Four of these run lengthwise along the sides of a hand-pushed cart's welded frame, two low and two high; 800 are needed a year. Measured from the rail's middle, 40 mm square uprights and end cross members are centred 448 mm either way, and the rail must reach their outer faces. A 2 mm plate is welded over each of its ends. A side panel lies on its outer face and is fixed at the middle and 370 mm either way by ST4.8 tapping screws, on the rail's mid-height. The castors stand 840 mm apart, centred 78 mm inboard of the low rails' centrelines, on 12 mm pads welded under these rails and the end cross members. With the loaded cart at 330 kg and 500 N on its top, one low rail carries half, 1.87 kN, at worst at the middle. The workshop is damp and dusty.

The rail is a beam that must also weld squarely to 40 mm members, so it is 40 x 40 x 2 mm square tube in S235. It is sawn to 936 mm, which brings its ends flush with the uprights' outer faces.

The bending moment is 1870 × 0.84 / 4 = 393 Nm. Over a section modulus of about 3540 mm³ that gives 111 MPa, under half of yield.

Three 3.8 mm pilot holes go through the outer wall only, and the tapping screws cut their thread in its 2 mm. The holes lie at mid-height, where vertical bending stress is near zero, so the one at mid-span costs no strength. All four rails have the same holes, so one piece serves left, right, low and high. The tube is coated after the frame is welded; the coat doesn't reach its inside, which the end plates and the screws in the holes shut off from the damp.

The model, in CadQuery:

```python
"""Long rail."""

import cadquery as cq

CART_L = 1050
SHEET_T = 2
END = CART_L / 2
POCKET_DEPTH = 55
TUBE, TUBE_WALL, TUBE_R = 40, 2, 3
FRAME_Y = END - POCKET_DEPTH - SHEET_T
PANEL_SCREW_YS = (-370, 0, 370)
PILOT_D = 3.8


def box_tube(length, holes, d, side=TUBE):
    """Square tube along y, with holes through its +x wall."""
    bore_side = side - 2 * TUBE_WALL
    bore = cq.Workplane("XY").box(bore_side, length, bore_side).edges("|Y").fillet(TUBE_R - TUBE_WALL)
    drills = (
        cq.Workplane("YZ", origin=(side / 2, 0, 0))
        .pushPoints([(y, 0) for y in holes])
        .circle(d / 2)
        .extrude(-TUBE_WALL)
    )
    return cq.Workplane("XY").box(side, length, side).edges("|Y").fillet(TUBE_R).cut(bore).cut(drills)


LONG_RAIL_L = 2 * FRAME_Y


def make_long_rail():
    return box_tube(LONG_RAIL_L, holes=PANEL_SCREW_YS, d=PILOT_D)


result = make_long_rail()
```
